The final bay of a drying tunnel needs an inner ceiling that keeps insulation out of the air stream. X runs along the tunnel from the bay's first cross tie, Y across it from the frame's front face, heights from the floor.

- Cross ties, 50 mm wide, centred at X = 0 and 1,040 mm, undersides at 1,398 mm. The ceiling is TIG-welded under them and shares the first with the next bay's ceiling.
- Tunnel walls stand at Y = 50 and 1,300 mm and end at 1,397 mm.
- A light switch with an 8 mm stem comes down from the roof at X = 890, Y = 675 mm and looks at the baskets.
- Mineral wool, 5.2 kg, lies on top.
- Basket tops pass at 1,290 mm.
- Moist air at up to 100 °C.
- 12 a year.

This sheet carries only wool, so 1 mm 304 is enough: 1,040 x 1,250 mm, laser-cut and left flat. It laps 25 mm under each cross tie, half of the tie's width, which leaves the other half of the shared tie for the next ceiling. Its short edges meet the tops of the tunnel walls.

Heat moves it more than weight does. Between the ties lie 990 mm of sheet. If the ties stayed 80 K cooler, it would grow by about 1.3 mm and, held at both ends, bow by up to 23 mm. The baskets pass 107 mm below, so the bow is harmless, and expansion joints aren't worth their leaks.

One 26 mm hole at X = 890, Y = 675 leaves 9 mm around the switch's stem. That takes up errors between roof and ceiling, and the bow.

The model, in FreeCAD:

```python
"""Last bay ceiling. X and Y are the brief's; Z = 0 is the sheet's underside, 1,397 mm above the floor."""

import FreeCAD as App
import Part
from FreeCAD import Vector

TUBE = 50
MID = 675  # the plane in which the baskets travel
DRYER_POST_X = (9245, 10715, 12185, 13225)
DRYER_D = 2 * MID

LAST_BAY = DRYER_POST_X[-1] - DRYER_POST_X[-2]
LINER_T = 1
GATE_PROBE = (LAST_BAY - 150, MID)  # the light switch, which looks down on a basket's handles

sheet = Part.makeBox(LAST_BAY, DRYER_D - 2 * TUBE, LINER_T, Vector(0, TUBE, 0))
sheet = sheet.cut(Part.makeCylinder(26 / 2, LINER_T, Vector(*GATE_PROBE, 0)))

result = sheet
Part.show(result)
```
